Drone batteries are swapped between flights. A strap holds the rear of the pack; this part must locate its front.

Datum: the lower plate's upper face, below the middle of the pack's front face. Dimensions in mm.

- Pack: 40 wide, 110 long, 36 high, 358 g, lying on a 2 mm pad. It slides in from the rear, by hand and without looking.
- The upper plate's underside is 45 above the datum.
- Both plates are 1.6 thick. Each has two slots, 2.2 x 12, at 21.3 either side of the middle and 18 behind the pack's front.
- Electronics start 26 from the middle on both sides. Other parts start 3 ahead of the pack.
- A drifting landing pushes the pack forward with up to 13 N.
- The pack warms up and needs air.
- 200 are made a year.

The pack needs a stop in front and guidance on both sides and above, in little room. I make a thin sleeve of PA12, printed from nylon powder, since 200 a year don't pay for a mould with a deep core.

The sleeve covers the first 32 mm of the pack, with 0.5 mm of play at the sides and top. A 0.7 mm chamfer at its mouth leads the pack in. The walls are 1.6 mm thick, so the front wall takes about half of the 3 mm available, and the sides end 22.1 mm from the middle.

The side and front walls carry on past the roof to the upper plate, 45 mm up. Tabs 10 mm long and 1.6 mm thick enter the slots of both plates. Once the plates are screwed together the cradle can't come out, and it needs no screws of its own.

Windows in the front and both sides let air reach the pack and save weight.

The model, in OpenSCAD:

```openscad
// Battery cradle.
// The pack's nose slides into it; it stands between the plates, keyed into both.
// Origin: the lower plate's upper face, under the pack's front face.

$fn = 96;
eps = 0.01;

PLATE_T = 1.6;
BOARD_Z = 48;  // underside of the lower plate
SPACER_L = 20;
ROOT_H = 25;
BOARD_TOP = BOARD_Z + PLATE_T;
ARM_Z = BOARD_TOP + SPACER_L + ROOT_H;  // underside of the upper plate
LEAD_IN = 0.3;
BATTERY = [40, 110, 36];
BATTERY_Y = -29;
BATTERY_PAD_T = 2;
CRADLE_L = 32;
CRADLE_WALL = 1.6;
CRADLE_PLAY = 0.5;
CRADLE_TAB = 10;
CRADLE_TAB_Y = 8;
MOUTH = 0.7;  // chamfer around the pocket's mouth
WINDOW_R = 5;

room = BATTERY[0] + 2 * CRADLE_PLAY;
roof = BATTERY_PAD_T + BATTERY[2] + CRADLE_PLAY;
high = ARM_Z - BOARD_TOP;
tab_x = BATTERY[0] / 2 + CRADLE_PLAY + CRADLE_WALL / 2;
tab_y = CRADLE_TAB_Y - BATTERY_Y - BATTERY[1] / 2;

module body() {
    linear_extrude(high)
        hull() {
            translate([-room / 2 - CRADLE_WALL, -CRADLE_L])
                square([room + 2 * CRADLE_WALL, CRADLE_L]);
            for (s = [-1, 1])
                translate([s * room / 2, 0])
                    circle(CRADLE_WALL);
        }
}

module pocket() {
    translate([-room / 2, -CRADLE_L - eps, -eps])
        cube([room, CRADLE_L + eps, roof + eps]);
    hull() {
        translate([-room / 2, -CRADLE_L + MOUTH, -eps])
            cube([room, eps, roof + eps]);
        translate([-room / 2 - MOUTH, -CRADLE_L - eps, -eps])
            cube([room + 2 * MOUTH, eps, roof + MOUTH + eps]);
    }
}

module window(at, width) {
    linear_extrude(2 * room, center = true)
        translate([at, roof / 2])
            offset(r = WINDOW_R)
                square([width - 2 * WINDOW_R, roof - 16 - 2 * WINDOW_R], center = true);
}

// Stands on z = 0, rooted a little below it, its upper end chamfered
module tab() {
    hull() {
        translate([-CRADLE_WALL / 2, -CRADLE_TAB / 2, -eps])
            cube([CRADLE_WALL, CRADLE_TAB, PLATE_T - LEAD_IN + eps]);
        translate([-CRADLE_WALL / 2 + LEAD_IN, -CRADLE_TAB / 2 + LEAD_IN, 0])
            cube([CRADLE_WALL - 2 * LEAD_IN, CRADLE_TAB - 2 * LEAD_IN, PLATE_T]);
    }
}

module cradle() {
    difference() {
        body();
        pocket();
        translate([-room / 2, -CRADLE_L - eps, roof + CRADLE_WALL])
            cube([room, CRADLE_L + eps, high]);
        // windows
        rotate([90, 0, 90]) window(-CRADLE_L / 2, CRADLE_L - 14);
        rotate([90, 0, 0]) window(0, room - 20);
    }
    for (s = [-1, 1]) {
        translate([s * tab_x, tab_y, 0]) mirror([0, 0, 1]) tab();
        translate([s * tab_x, tab_y, high]) tab();
    }
}

cradle();
```
